This case joins a pressure washer's motor to its plunger pump and holds 60 ml of oil. Datum: the case's face against the motor, on the wobble shaft's axis; z towards the pump, in mm.

- Motor: shaft at x = −36, 20 mm spigot, M5 threads at (−36, ±17). Pinion 14.6 mm across.
- Shaft: needle bearing, 16 outside, 10 long, from z = 3.
- Thrust bearing: 52 outside, 37 bore, seated at z = 6. It takes 3.3 kN towards the motor.
- Gear: 61.4 across, z = 18 to 27. Nothing beyond it turns outside radius 31.
- Plunger guide: closes the case at z = 77. M8 bolts at (±25, ±38), 10 kN each, reach 18 in; M5 screws at (0, ±43.5); 10 mm dowels at (−25, −38) and (25, 38), 4 deep.
- Mounts: rubber bushes for 10.5 holes along y at x = 50 and −64, z = 66; 5 between shoulders.
- 100,000 a year.

The case needs thin walls, many bosses and a few accurate seats. I die-cast it in A380 aluminium and machine only the seats and holes.

It is a cup, open towards the pump, with 4 mm walls and 1 degree of draft, so one core forms the inside. A lobe on one side makes room for the pinion and the motor's screws.

The thrust bearing sits on a cast ring that stands 2 mm above the 4 mm floor, so a small milled face is enough. Upright sides would drag on the core, so the ring's have 2 degrees of draft, which thickens its foot by 0.07 mm a side. It carries 3,300 N on about 970 mm², or 3.4 MPa. Four small lugs, milled to 52.1 mm, centre the bearing. They run 1 mm into the ring: if they only touched its foot, their draft would leave a slit 0.1 mm wide, and the core would need a blade that soon breaks. The needle bearing is pressed into a central boss.

The M8 threads lie in lugs 20 mm long outside the oil space. They hold 18 mm of bolt, or 14 mm where a dowel takes up the first 4, so soft aluminium can take the 10 kN. Two 5 mm thick ears carry the rubber bushes.

The model, in CadQuery:

```python
"""Gear case."""

from math import atan2, degrees, hypot, radians, tan
import cadquery as cq

SQUEEZE = 0.03  # press fits between ground, bored or reamed faces, on the diameter
LEAD, LEAD_L = 0.6, 1.04  # the 30 degree lead-in of the needle bearing's bore
MODULE = 1
PINION_TEETH = 12
GEAR_TEETH = 60
GEAR_Z = 18
MOTOR_X = -MODULE * (PINION_TEETH + GEAR_TEETH) / 2
MOTOR_SCREWS = [(MOTOR_X, y) for y in (-17, 17)]
THRUST, NEEDLE, NEEDLE_Z = (35, 52, 12), (16, 10), 3  # thrust bearing 51107, needle bearing HK1210
NEEDLE_BORE = NEEDLE[0] - SQUEEZE
THRUST_Z = GEAR_Z - THRUST[2]
CASE_H = 77
CASE_FLOOR = 4
PUMP_BOLTS = [(x, y) for x in (-25, 25) for y in (-38, 38)]
GUIDE_SCREWS = [(0, -43.5), (0, 43.5)]
DOWELS, DOWEL = PUMP_BOLTS[::3], (10, 8)
EARS, EAR_Z, EAR_HOLE = (50, -64), 66, 10.5


def drafted(w, h, x, z0, z1, corner=0, lean=1):
    """A rectangle with round corners, extruded from z0 to z1 with its sides leaning in."""
    outline = cq.Workplane("XY", origin=(x, 0, z0)).rect(w - 2 * corner, h - 2 * corner)
    if corner:
        outline = outline.offset2D(corner)
    return outline.extrude(z1 - z0, taper=lean)


def turned(*profile):
    """A solid of revolution about z, from (radius, z) corners."""
    return cq.Workplane("XZ").polyline(profile).close().revolve(360, (0, 0, 0), (0, 1, 0))


def post(d, z0, z1, lean=0):
    """A round boss of diameter d at z0, which narrows by its draft toward z1."""
    return turned((0, z0), (d / 2, z0), (d / 2 - abs(z1 - z0) * tan(radians(lean)), z1), (0, z1))


def ring(bore, d, z0, z1, lean=0):
    """A ring with this bore and outside at z1, which thickens by its draft toward z0."""
    foot = abs(z1 - z0) * tan(radians(lean))
    return turned((bore / 2 - foot, z0), (d / 2 + foot, z0), (d / 2, z1), (bore / 2, z1))


def case_prism(z0, z1, inset=0):
    return post(77 - 2 * inset, z0, z1, lean=1).union(
        drafted(54 - 2 * inset, 58 - 2 * inset, -25, z0, z1, corner=14 - inset)
    )


def lugs(z0, z1, d, screws):
    """Round the bolts, reaching in to the wall."""
    return [
        drafted(d + 9, d, hypot(x, y) - 4.5, z0, z1, corner=d / 2 - 1.5, lean=1.5)
        .rotate((0, 0, 0), (0, 0, 1), degrees(atan2(y, x)))
        for x, y in screws
    ]


BOSS_TOP, THRUST_RECESS = NEEDLE_Z + NEEDLE[1] + 0.3, THRUST[1] + 0.1


def gear_case_casting():
    case = case_prism(CASE_H, 0)
    for lug in lugs(CASE_H, CASE_H - 20, 16, PUMP_BOLTS) + lugs(CASE_H, CASE_H - 16, 11, GUIDE_SCREWS):
        case = case.union(lug)
    for x in EARS:
        case = case.union(drafted(30, 5, x - 6 * x / abs(x), CASE_H, EAR_Z - 9, lean=0.6))
    case = case.cut(case_prism(CASE_H, CASE_FLOOR, 4))
    case = case.union(post(23.6, CASE_FLOOR - 1, BOSS_TOP, lean=2))
    case = case.union(ring(34, 51, CASE_FLOOR - 1, THRUST_Z, lean=2))
    # they centre the thrust bearing's seat on its milled pad, and run into the ring so that no slit is left
    pad = drafted(5, 5, THRUST[1] / 2 + 1, CASE_FLOOR - 1, THRUST_Z + 3, corner=1, lean=2)
    for angle in (45, 135, 225, 315):
        case = case.union(pad.rotate((0, 0, 0), (0, 0, 1), angle))
    return case


case = gear_case_casting()
case = case.cut(ring(THRUST[0], THRUST_RECESS, THRUST_Z, GEAR_Z))

# needle bearing seat
case = case.cut(
    turned(
        (0, BOSS_TOP),
        (NEEDLE_BORE / 2 + LEAD, BOSS_TOP),
        (NEEDLE_BORE / 2, BOSS_TOP - LEAD_L),
        (NEEDLE_BORE / 2, NEEDLE_Z),
        (0, NEEDLE_Z),
    )
)

# motor bore and screws, through the floor
case = (
    case.copyWorkplane(cq.Workplane("XY"))
    .pushPoints([(MOTOR_X, 0)]).circle(20 / 2).cutBlind(CASE_FLOOR + 1)
    .pushPoints(MOTOR_SCREWS).circle(5.5 / 2).cutBlind(CASE_FLOOR + 1)
)

# tapped holes with their pilots, and dowel bores, from the rim
case = (
    case.copyWorkplane(cq.Workplane("XY", origin=(0, 0, CASE_H)))
    .pushPoints(PUMP_BOLTS).hole(8 - 1.25, 23 + 1.6 * 1.25)
    .pushPoints(PUMP_BOLTS).hole(8, 23)
    .pushPoints(DOWELS).hole(DOWEL[0] - SQUEEZE, DOWEL[1] / 2)
    .pushPoints(GUIDE_SCREWS).hole(5 - 0.8, 18 + 1.6 * 0.8)
    .pushPoints(GUIDE_SCREWS).hole(5, 18)
)

# ear holes
case = case.cut(
    cq.Workplane("XZ").pushPoints([(x, EAR_Z) for x in EARS]).circle(EAR_HOLE / 2).extrude(3, both=True)
)

result = case
```
